The side hatch of an outdoor equipment box needs a seal against rain. The hatch is a flat 4 mm plastic sheet, held by light nylon M4 screws, set in silicone, that should not have to pull more than about 100 N each.

Measure from the lower front corner of the rectangle round the box's side. The side has corners at (0, 507), (0, 140), (300, 0), (760, 0) and (760, 507) mm. The hatch's edge lies 24 mm inside that outline and the opening's edge 54 mm inside. The screws run round the polygon (39, 468), (721, 468), (721, 39), (309, 39), (39, 165), which they divide into 5, 3, 3, 2 and 2 equal steps. Each passes through a hard spacer, Ø8 mm and 4 mm high, that sets the gap. Sixty hatches a year.

Weak screws and a thin plastic hatch call for a soft seal. I use closed-cell EPDM sponge, which does not soak up rain. It is 6 mm thick, so the 4 mm spacers squeeze it by a third and no further. That holds at the screws. Between them the sponge's push bows the thin hatch out by roughly 1 mm, and more as the plastic creeps, so at best half the squeeze is left there. The sponge still touches all the way round, but this is the seal's weak spot. One more screw in the middle of every step would cut the bow to about 0.1 mm and halve each screw's pull, so hatch, wall and ring should get fifteen more holes, each with its spacer.

The ring is 20 mm wide and runs in the middle of the 30 mm land, with 5 mm spare on each side. The widest screw step is about 152 mm. At roughly 0.03 MPa, 152 × 20 mm of sponge pushes back with at most about 90 N, which the nylon screws can hold. The fifteen 8 mm holes fit round the spacers and leave 6 mm of sponge on either side, so the seal is unbroken past every screw. The silicone shuts the way along the screw itself.

It is laser-cut in one piece. That needs no die at this volume and leaves no joint to leak.

CAD program (FreeCAD, mm):

```python
"""Hatch gasket. The brief's lower front corner lies at x = -380, y = 235; z = 0 is the box's wall, and +z runs out to the hatch."""

import math

import FreeCAD as App
import Part
from FreeCAD import Vector

BOX_D = 760
BOX_LOW = 235
BOX_TOP = 742
FRONT_LOW = 375
BEVEL_Y = -80
FOAM = 6
FOAM_W = 20
FOAM_HOLE = 8
HATCH_MARGIN = 24
HATCH_LAP = 30
HATCH_CORNERS, HATCH_SPANS = [(-341, 703), (341, 703), (341, 274), (-71, 274), (-341, 400)], (5, 3, 3, 2, 2)
HATCH_SCREWS = [(a + (c - a) * k / n, b + (d - b) * k / n) for (a, b), (c, d), n in zip(HATCH_CORNERS, HATCH_CORNERS[1:] + HATCH_CORNERS[:1], HATCH_SPANS) for k in range(n)]


def holes(places, d, depth):
    return [Part.makeCylinder(d / 2, depth, p, Vector(0, 0, -1)) for p in places]


SIDE_VIEW = [(-BOX_D / 2, BOX_TOP), (-BOX_D / 2, FRONT_LOW), (BEVEL_Y, BOX_LOW), (BOX_D / 2, BOX_LOW), (BOX_D / 2, BOX_TOP)]


def side_outline(inset, radius):
    points = [Vector(x, y, 0) for x, y in SIDE_VIEW]
    arcs = []
    for before, point, after in zip(points[-1:] + points[:-1], points, points[1:] + points[:1]):
        u = (point - before).normalize()
        v = (after - point).normalize()
        turn = u.getAngle(v)
        corner = point + (v - u) * (inset / math.sin(turn))
        inward = (v - u).normalize()
        reach = radius * math.tan(turn / 2)
        middle = corner + inward * (radius / math.cos(turn / 2) - radius)
        arcs.append((corner - u * reach, middle, corner + v * reach))
    edges = []
    for arc, following in zip(arcs, arcs[1:] + arcs[:1]):
        edges.append(Part.Arc(*arc).toShape())
        edges.append(Part.LineSegment(arc[2], following[0]).toShape())
    return Part.Face(Part.Wire(edges))


GASKET_INSET = HATCH_MARGIN + (HATCH_LAP - FOAM_W) / 2

gasket = side_outline(GASKET_INSET, 8).extrude(Vector(0, 0, FOAM))
gasket = gasket.cut(side_outline(GASKET_INSET + FOAM_W, 6).extrude(Vector(0, 0, FOAM)))
gasket = gasket.cut(holes([Vector(*p, FOAM) for p in HATCH_SCREWS], FOAM_HOLE, FOAM))

result = gasket
Part.show(result)
```
